- Moves one V-groove of a fibre splicer by at least ±0.15 mm, in steps far below 1 µm, without play. 10,000 a year.
- Datum: fibre axis at the weld; x along the fibre, y rearward, z up (mm).
- Motion: along the 45° line that rises toward the front.
- Groove block: glued on at z = −4, covering y ±3, x 3 to 11.
- Fixed wall: face at x = 15, with 2.7 mm screw holes at (y, z) = (−19.5, −21) and (−19.5, −42).
- Plate above: underside at z = −11; only the head rises through it, in an opening that spans x 6.1 to 11.4 and y −5 to 3.6.
- Drive: 9 mm cam, 0.4 mm eccentric, centred on (2.5, −50), x 5.5 to 13.5; it pushes toward −y.
- Return spring: 4 mm outside, 16 mm free, 1.3 N/mm; about 5 N wanted.
- A 2 mm dowel at (−8.6, −43) stands out of the wall as an overload stop.
- Users wipe the groove along the fibre with up to 5 N.

A slide would need play to move, so this is one piece of 7075-T6 that bends at a neck.

- **Neck place:** (−14, −14), on the 45° line below the fibre. Turning about it moves the groove square to that line, as asked.
- **Ratio:** the cam works 36 mm below the neck and the groove 19.8 mm from it, so 0.4 mm becomes 0.22 mm.
- **Neck size:** 0.5 mm thick between notches of 2.5 mm radius. Full stroke takes about 50 N mm: 6 × 50/(8 × 0.5²) = 150 MPa, against a yield near 500. Its 8 mm width resists twisting when the groove is wiped.
- **Stop:** the tail's front face lies 0.6 mm from the dowel, which limits the neck to about 280 MPa.
- **Foot:** 6 mm thick, and the only part that touches the wall; the rest stands 0.5 mm clear. Its M5 thread takes a screw behind the spring, which fits at 12 mm and gives 5 N.
- **Process:** milled from plate, with the spring's bore made in a jig.

The part in CadQuery (millimetres):

```python
"""Flexure. The neck lies 45 degrees below the fibre and bends as the cam pushes the tail; it is wide, so that the fibre's drag doesn't twist it"""

import cadquery as cq

DECK = 94
DECK_T = 3
FIBRE_Z = 102
BED_TOP = DECK - DECK_T - FIBRE_Z
CHEEK = (15, 19)
CAM_D = 9
ALIGN_AT, NECK, FLEXURE_X, HEAD_X, FOOT_SCREWS = (2.5, -50), -14, (6.5, 14.5), 11, [(-19.5, -21), (-19.5, -42)]
ALIGN_SPRING_Z = -35

TAIL_Y, TAIL_END, FOOT_END, FLEXURE_TOP, HEAD_TOP, HEAD_HALF = (-7, ALIGN_AT[0] - CAM_D / 2), -54, -45, BED_TOP - 0.6, -4, 3
NECK_R, NECK_T = 2.5, 0.5
FOOT_Y = (NECK - NECK_R - 6, NECK - NECK_R)
ALIGN_SPRING = (10.7, FOOT_Y[0] + 5, TAIL_Y[0] + 1.5)  # x, from y, to y

reach, inside = NECK_R + NECK_T / 2, 2.2
width = CHEEK[0] - FLEXURE_X[0]
side = cq.Workplane("YZ", origin=(FLEXURE_X[0], 0, 0))

flexure = (
    side.moveTo(HEAD_HALF, HEAD_TOP)
    .lineTo(-HEAD_HALF, HEAD_TOP)
    .lineTo(-HEAD_HALF, FLEXURE_TOP)
    .lineTo(FOOT_Y[0], FLEXURE_TOP)
    .lineTo(FOOT_Y[0], FOOT_END)
    .lineTo(FOOT_Y[1], FOOT_END)
    .lineTo(FOOT_Y[1], NECK - reach)
    .threePointArc((NECK, NECK - NECK_T / 2), (NECK + NECK_R, NECK - reach))
    .lineTo(TAIL_Y[0], -21)
    .lineTo(TAIL_Y[0], TAIL_END)
    .lineTo(TAIL_Y[1], TAIL_END)
    .lineTo(TAIL_Y[1], -19)
    .lineTo(HEAD_HALF, NECK)
    .close()
    .extrude(width)
)

# y, z and radius of each rounded corner
for y, z, r in [
    (-HEAD_HALF, FLEXURE_TOP, inside),
    (FOOT_Y[0], FLEXURE_TOP, 1),
    (FOOT_Y[0], FOOT_END, 1),
    (FOOT_Y[1], FOOT_END, 1),
    (TAIL_Y[0], -21, inside),
    (TAIL_Y[0], TAIL_END, 1),
    (TAIL_Y[1], TAIL_END, 1),
    (TAIL_Y[1], -19, inside),
]:
    corner = cq.selectors.NearestToPointSelector((FLEXURE_X[0] + width / 2, y, z))
    flexure = flexure.edges("|X").edges(corner).fillet(r)

# the neck's upper notch
flexure = flexure.cut(side.center(NECK, NECK + reach).circle(NECK_R).extrude(width))

# only the foot touches the cheek
flexure = flexure.cut(
    cq.Workplane("XY", origin=(FLEXURE_X[1], FOOT_Y[1], TAIL_END))
    .box(CHEEK[0] - FLEXURE_X[1], 5 - FOOT_Y[1], -TAIL_END, centered=False)
)
flexure = flexure.cut(
    cq.Workplane("XY", origin=(HEAD_X, NECK + NECK_R, FLEXURE_TOP))
    .box(CHEEK[0] - HEAD_X, 5 - NECK - NECK_R, -FLEXURE_TOP, centered=False)
)

# spring bore, tapped M5 through the foot
spring = cq.Workplane("XZ", origin=(ALIGN_SPRING[0], FOOT_Y[0], ALIGN_SPRING_Z))
flexure = flexure.cut(spring.circle(4.2 / 2).extrude(-(ALIGN_SPRING[2] - FOOT_Y[0])))
flexure = flexure.cut(spring.circle(5 / 2).extrude(-8))

# M2.5 foot screws
flexure = flexure.cut(side.pushPoints(FOOT_SCREWS).circle(2.5 / 2).extrude(width))

result = flexure
```
